- Bolted busbar joints stand free in SF6 at 24 kV, 125 kV impulse. Their sharp heads, nuts and thread ends need a smooth cover.
- One goes under the head and one under the nut of each M10 joint, and is clamped by it.
- Fastener, measured from its seat: washer 23 across; head, nut and thread end at most 10.5 high. A 16 mm socket, about 22 outside, must reach it.
- The joint's outer face is 58.5 from an earthed wall; keep at least 40 of clear gas.
- It carries the bolt's clamping force, but no current by design.
- Yearly need: 22,000.

The field gathers at edges, so the fastener is sunk inside a thick round rim. Aluminium is light and turns quickly from bar, and tumbling leaves it smooth.

The bore of 24.5 mm takes the washer and the socket. The floor is 2 mm thick with an 11 mm hole; it lies flat between washer or nut and bar, so the clamping force only squeezes it. The cup is 14.5 mm high, which leaves the highest thread end 2 mm below the rim. It also leaves 58.5 − 14.5 = 44 mm to the wall.

With an outside diameter of 41 mm the rim is 8.25 mm thick. That gives room for a 5 mm radius outside and 3 mm inside, nearly a full round. The bottom edge is rounded to 4 mm.

The model, in FreeCAD:

```python
"""Shield cup. Clamped under the head and under the nut of a busbar joint: their edges lie sunk behind its round rim."""

import FreeCAD as App
import Part
from FreeCAD import Vector

CLEAR = {3: 3.4, 4: 4.5, 6: 6.6, 8: 9, 10: 11, 12: 13.5}
CUP_D = 41
CUP_BORE = 24.5
CUP_H = 14.5
CUP_FLOOR = 2


def rim(shape, radius, z):
    """The circular edges of a radius about z, at height z."""
    return [
        e for e in shape.Edges
        if isinstance(e.Curve, Part.Circle)
        and abs(e.Curve.Radius - radius) < 1e-4
        and abs(e.Curve.Center.z - z) < 1e-4
    ]


hole, bore, outside = CLEAR[10] / 2, CUP_BORE / 2, CUP_D / 2
part = Part.makeCylinder(outside, CUP_H)
part = part.cut(Part.makeCylinder(bore, CUP_H, Vector(0, 0, CUP_FLOOR)))
part = part.cut(Part.makeCylinder(hole, CUP_H + 2, Vector(0, 0, -1)))

part = part.makeFillet(4, rim(part, outside, 0))
part = part.makeFillet(5, rim(part, outside, CUP_H))
part = part.makeFillet(3, rim(part, bore, CUP_H))

result = part
Part.show(result)
```
